The spindle turns a manipulator's jaw and is also the cylinder that closes it. Heights z are in mm from the drive motor's face.

- Motor tang: 10 thick, 16 wide, up to z = 15; torque 40 N m, 55 peak.
- Plastic bushes of 40 bore at z = 9 to 23 and 76 to 90. A circlip and washer below the first, and a shoulder on the second, hold it endways.
- Rotary seals run on it at z = 27.5, 49.5 and 71.5. Oil at up to 160 bar enters at z = 34 and 65.
- Piston: 33 across, 14 long, travelling between z = 36 and 63, its seal at mid-length. It goes in from the jaw's end.
- The jaw's palm, 88 across, seats at z = 100 on four M6 at (±15, ±26). Its plug is 34 across.
- Sea water; 24 a year.

Seals and plastic bushes need a hard, smooth surface that sea water doesn't pit. I turn the spindle from 316 bar, then grind and hard chrome the 40 mm journal.

The bore is 33 mm to z = 59.5, past the seal's last position at 56. Beyond that it opens to 34 mm, so the piston's seal passes the upper oil hole uncut during assembly. The same 34 mm takes the palm's plug. There the wall is 3 mm, but between the rotary seals the oil presses equally on both its faces, so it isn't stretched at the hole. The wall bears most between the piston's seal and the middle rotary seal, with the piston at either end of its travel: it is 3.5 mm thick there, and 160 bar inside alone stretches it with 16 x (40² + 33²) / (40² - 33²) = about 85 MPa. As the piston starts back, the 160 bar is outside alone, and squeezes the wall at its bore with 2 x 16 x 40² / (40² - 33²) = about 100 MPa, the highest stress from the oil.

A solid floor below z = 31.5 separates the cylinder from the motor's slot, which is 10.1 mm wide and ends at z = 16. The 88 mm flange is 10 mm thick, starts at z = 90 as the thrust shoulder, and holds the four M6 threads.

The part in build123d (millimetres):

```python
"""Spindle."""

from build123d import *

WRIST_L = 88
WRIST_BUSH = (40, 44, 14, 52, 2)
WRIST_CLIP_Z = 4.55
WRIST_OIL_Z = (34, 65)
JAW_BORE = 33
JAW_FLOOR = 31.5
JAW_MOUTH, JAW_RAMP = JAW_BORE + 1, (59.5, 62.5)  # beyond the stroke the bore is relieved, so that the piston's seal passes the oil hole uncut
PALM_Z = 100
PALM_D = 88
PALM_T = 10
PALM_BOLTS = [(x, y) for x in (-15, 15) for y in (-26, 26)]
TANG = (10, 16, 15)
SPINDLE_R, SPINDLE_NECK = 19.985, WRIST_L + WRIST_BUSH[4]
SPINDLE = [(0, 0.5), (19, 0.5), (SPINDLE_R, 3), (SPINDLE_R, WRIST_CLIP_Z - 0.1), (18.75, WRIST_CLIP_Z - 0.1), (18.75, WRIST_CLIP_Z + 1.75), (SPINDLE_R, WRIST_CLIP_Z + 1.75), (SPINDLE_R, SPINDLE_NECK),
           (PALM_D / 2 - 0.5, SPINDLE_NECK), (PALM_D / 2, SPINDLE_NECK + 0.5), (PALM_D / 2, PALM_Z), (JAW_MOUTH / 2 + 0.8, PALM_Z), (JAW_MOUTH / 2, PALM_Z - 2),
           (JAW_MOUTH / 2, JAW_RAMP[1]), (JAW_BORE / 2, JAW_RAMP[0]), (JAW_BORE / 2, JAW_FLOOR), (0, JAW_FLOOR)]
DOWN = (Align.CENTER, Align.CENTER, Align.MAX)
X, Y, Z = Vector(1, 0, 0), Vector(0, 1, 0), Vector(0, 0, 1)


def at(x=0, y=0, z=0, up=Z, right=None):
    """A place: its origin, and where its own z and x point."""
    up = Vector(up)
    return Location(Plane((x, y, z), x_dir=right or (Y if abs(up.normalized().X) > 0.5 else X), z_dir=up))


def outline(points, plane=Plane.XY):
    """A sketch through (u, v) corners; a third number rounds that corner."""
    with BuildSketch() as sketch:
        with BuildLine():
            Polyline(*[p[:2] for p in points], close=True)
        make_face()
        for u, v, radius in (p for p in points if len(p) == 3):
            fillet(sketch.vertices().sort_by_distance((u, v, 0))[0], radius)
    face = sketch.face()
    return plane * (face if face.normal_at().Z > 0 else -face)


def half_section(points):
    return outline(points, Plane.XZ)


def drill(d, depth):
    Cylinder(d / 2, depth, align=DOWN, mode=Mode.SUBTRACT)


with BuildPart() as piece:
    revolve(half_section(SPINDLE), Axis.Z)
    with BuildSketch():
        SlotCenterToCenter(TANG[1], TANG[0] + 0.1)
    extrude(amount=TANG[2] + 1, mode=Mode.SUBTRACT)
    with Locations(*[at(20, 0, z, X) for z in WRIST_OIL_Z]):
        drill(2.5, 5)
    with Locations(*[(x, y, PALM_Z) for x, y in PALM_BOLTS]):
        drill(6, PALM_T)  # M6

result = piece.part
```
